Inside a small gearmotor this gear rides loose on the output shaft, which turns the same way but 3.67 times slower. The shaft is acetal and tapers from 5.52 mm at z = -4.4 to 5.72 at z = 4.95; a boss below ends at z = -4.5 and a gear above starts at 5.0. On a parallel axis 11.25 mm away stand two nylon gears: a 9-tooth driver of module 0.5, from z = -1.4 to 1.9, to be slowed four times, and a 22-tooth wheel of module 0.6, from 2.9 to 4.75, to be driven at 15:22. Below z = -1.4 only a radius of 3.9 mm is free; above that, 9.5. A blocked wheel puts 74 mN m on it, friction apart. It is greased. The line uses 40,000 a year.

Nylon on both sides makes this gear acetal, which also carries the higher tooth stress. Its bore then runs acetal on acetal, which the grease and the slow relative speed have to cover.

The ratios ask for 36 and 15 teeth. The 15-tooth pinion must go round the shaft: its 7.6 mm root leaves 0.84 mm of wall over a bore that follows the shaft's taper with 0.2 mm of play. Its teeth are the weak spot, at 6 x 14.3 x 1.19 / (1.85 x 0.93²) = 64 MPa, against a yield of 65, so a blocked wheel leaves them almost no margin.

A hub 7.3 mm across runs down to z = -4.4, so the gear bears over about 9 mm and can't tilt far. The large wheel is cored from behind to a 1.2 mm web, so that no thick section sinks and pulls it out of true. The three gates sit in notches in the hub's end.

The model, in CadQuery:

```python
"""Idler gear. Runs loose on the output shaft."""

from math import acos, cos, pi, radians, sin, tan
import cadquery as cq

PLAY = 0.2  # on the diameter of moulded running fits
THRUST_GAP = 0.05
LEAD_IN = 0.3
BOX_W = 18.6
BOX_DRAFT = 0.6
BOX_SIDE = BOX_W / 2
# Teeth: count, module, shift, tip_d, root_d
IDLER = (36, 0.5, -0.55, 18.9, 16.4)
IDLER_PINION = (15, 0.6, 0, 10.5, 7.6)
PRESSURE_ANGLE, BACKLASH, ROOT_ROUND = 20, 0.12, 0.35  # degrees; in modules
IDLER_HUB_D, IDLER_WEB_D, IDLER_WEB_T = 7.3, 14, 1.2
GATES, GATE_DIMPLE_D, GATE_DIMPLE_DEPTH = 3, 1.8, 0.4  # each loose gear's gates lie sunk in dimples
IDLER_FOOT, IDLER_BACK, IDLER_STEP = -4.4, -1.1, 1.6
OUTPUT_BACK = 5
IDLER_TOP = OUTPUT_BACK - THRUST_GAP
SHAFT_D = 5.4
SHAFT_OUT = 9
SHAFT_FLAT_L = 8
SHAFT_END = BOX_SIDE + SHAFT_OUT
SHAFT_SHOULDER = SHAFT_END - SHAFT_FLAT_L


def level(z):
    """A workplane at height z, facing up."""
    return cq.Workplane("XY", origin=(0, 0, z))


def lean(height, angle):
    """How far a drafted wall leans over that height."""
    return height * tan(radians(angle))


def journal(z):
    """The output shaft's radius at z, where this gear runs on it; it narrows toward -z."""
    return SHAFT_D / 2 + lean(SHAFT_SHOULDER + z, BOX_DRAFT)


def polar(radius, angle):
    return radius * cos(angle), radius * sin(angle)


def lead_in(diameter, z, way):
    """What a chamfer takes from the mouth of a bore, which runs up (1) or down (-1) from z."""
    return cq.Solid.makeCone(
        diameter / 2 + LEAD_IN, diameter / 2 - LEAD_IN, 2 * LEAD_IN, cq.Vector(0, 0, z), cq.Vector(0, 0, way)
    )


def involute(angle):
    return tan(angle) - angle


def base_radius(count, module):
    return module * count / 2 * cos(radians(PRESSURE_ANGLE))


def half_tooth(count, module, shift, radius):
    """Half the angle that an involute tooth fills at that radius; it is radial inside the base circle."""
    alpha = radians(PRESSURE_ANGLE)
    at_pitch = (pi / 2 + 2 * shift * tan(alpha) - BACKLASH / 2) / count
    return at_pitch + involute(alpha) - involute(acos(min(base_radius(count, module) / radius, 1)))


def spur(teeth, z):
    """A spur gear's outline at height z, with rounded roots. It has a tooth on +x."""
    count, module, shift, tip_d, root_d = teeth
    root, tip, step = root_d / 2, tip_d / 2, 2 * pi / count
    foot = root + ROOT_ROUND * module
    start = max(base_radius(count, module), foot)
    middle_r = (start + tip) / 2

    def flank(radius, side, middle):
        return polar(radius, middle + side * half_tooth(count, module, shift, radius))

    outline = level(z).moveTo(*flank(foot, -1, 0))
    for k in range(count):
        middle = k * step
        if start > foot:
            outline = outline.lineTo(*flank(start, -1, middle))
        outline = (
            outline.threePointArc(flank(middle_r, -1, middle), flank(tip, -1, middle))
            .threePointArc(polar(tip, middle), flank(tip, 1, middle))
            .threePointArc(flank(middle_r, 1, middle), flank(start, 1, middle))
        )
        if start > foot:
            outline = outline.lineTo(*flank(foot, 1, middle))
        outline = outline.threePointArc(
            polar(root, middle + step / 2), flank(foot, -1, (k + 1) % count * step)
        )
    return outline.close()


def gate_dimples(z, radius):
    """The hollows in a gear's back, at height z, that keep the stubs of its gates off all running faces."""
    dimple = cq.Solid.makeCone(GATE_DIMPLE_D / 2, (GATE_DIMPLE_D - GATE_DIMPLE_DEPTH) / 2, GATE_DIMPLE_DEPTH)
    return level(z).polarArray(radius, 0, 360, GATES).eachpoint(lambda loc: dimple.moved(loc), True)


def idler_gate_radius():
    """The middle of the hub's end."""
    return (IDLER_HUB_D / 2 + journal(IDLER_FOOT) + PLAY / 2) / 2


gear = (
    level(IDLER_FOOT)
    .circle(IDLER_HUB_D / 2)
    .extrude(IDLER_BACK - IDLER_FOOT)
    .union(spur(IDLER, IDLER_BACK).extrude(IDLER_STEP - IDLER_BACK))
    .union(spur(IDLER_PINION, IDLER_STEP).extrude(IDLER_TOP - IDLER_STEP))
)

# web cored from behind
gear = gear.cut(
    level(IDLER_BACK)
    .circle(IDLER_WEB_D / 2)
    .circle(IDLER_HUB_D / 2)
    .extrude(IDLER_STEP - IDLER_BACK - IDLER_WEB_T)
)

bore = cq.Solid.makeCone(
    journal(IDLER_FOOT) + PLAY / 2,
    journal(IDLER_TOP) + PLAY / 2,
    IDLER_TOP - IDLER_FOOT,
    cq.Vector(0, 0, IDLER_FOOT),
)
result = (
    gear.cut(bore)
    .cut(lead_in(2 * journal(IDLER_TOP) + PLAY, IDLER_TOP, -1))
    .cut(gate_dimples(IDLER_FOOT, idler_gate_radius()))
)
```
